A small roller holds up the returning run of a rubber track. It turns on a standing shaft that sticks out of a post. Between post and roller, something must space the inner bearing, give the shaft seal a surface to run on and keep mud off the seal. Distances run from the post's face.

- Shaft: 25.01 mm.
- Bearing: inner ring begins at 17 mm and is 33.6 mm across. The outer ring turns and must not be touched.
- Double-lip seal for a 35 mm shaft, 52 mm outside, from 8 to 15 mm. It turns with the roller.
- Roller: begins at 7 mm, 78 mm across, about 350 rpm.
- Mud, stones and pressure washing.
- 300 a year.

One turned piece of C45 does all three jobs. It is 17 mm long and fills the space from post to inner ring.

The 35 mm hub is the seal's land. At 350 rpm the lip runs at only 0.6 m/s, so heat is no worry, but in mud the grit under the lip wears a groove into soft C45 even at that speed. So the land is induction-hardened to at least 55 HRC and then plunge-ground, which leaves no spiral marks to carry grease out or water in. The heat can move the bore by hundredths of a millimetre, so the bore is finished after the hardening. The last 0.5 mm of the hub is reduced to 33 mm, so that it bears on the inner ring and stays off the turning outer one. The seal has to pass over this end, and a step of 1 mm with only a 0.3 mm chamfer could cut or fold its lips. So a smooth cone, free of burrs, runs from 35 mm at 14.5 mm from the post to 33 mm at 16.5 mm; the main lip runs at about 13 mm and stays on the full land.

Against the post the collar widens to a 72 mm disc, 6 mm thick. It covers the seal's 52 mm mouth and leaves a 1 mm gap to the roller's end, so stones and the washer's jet do not strike the lip directly. The bore is 24.96 mm, 0.05 mm tight on the shaft, which stops the collar from turning with the seal and closes the path along the shaft.

The part in CadQuery (millimetres):

```python
"""Carrier collar. Z runs along the shaft from the post to the roller; the post's face is at z = -46."""

import cadquery as cq

TOP_U = (-39, 41)
POST_T = 25
POST_U = -71
TOP_BEARING = (25, 52, 15)
TOP_BEARING_U = (-29, 13)
TOP_SEAL = (35, 52, 7)

POST_FACE = POST_U + POST_T
FLANGE_R = 72 / 2
FLANGE_END = TOP_U[0] - 1
SEAL_R = TOP_SEAL[0] / 2
END_R = 33 / 2
END = TOP_BEARING_U[0]
BORE_R = (TOP_BEARING[0] - 0.04) / 2
EDGE = 0.3

# The seal's land is induction-hardened to at least 55 HRC and plunge-ground; a cone leads the seal's lips onto it.
result = (
    cq.Workplane("XZ")
    .polyline([
        (BORE_R + EDGE, POST_FACE),
        (FLANGE_R - EDGE, POST_FACE),
        (FLANGE_R, POST_FACE + EDGE),
        (FLANGE_R, FLANGE_END - EDGE),
        (FLANGE_R - EDGE, FLANGE_END),
        (SEAL_R, FLANGE_END),
        (SEAL_R, END - 2.5),
        (END_R, END - 0.5),
        (END_R, END - EDGE),
        (END_R - EDGE, END),
        (BORE_R + EDGE, END),
        (BORE_R, END - EDGE),
        (BORE_R, POST_FACE + EDGE),
    ])
    .close()
    .revolve(360, (0, 0, 0), (0, 1, 0))
)
```
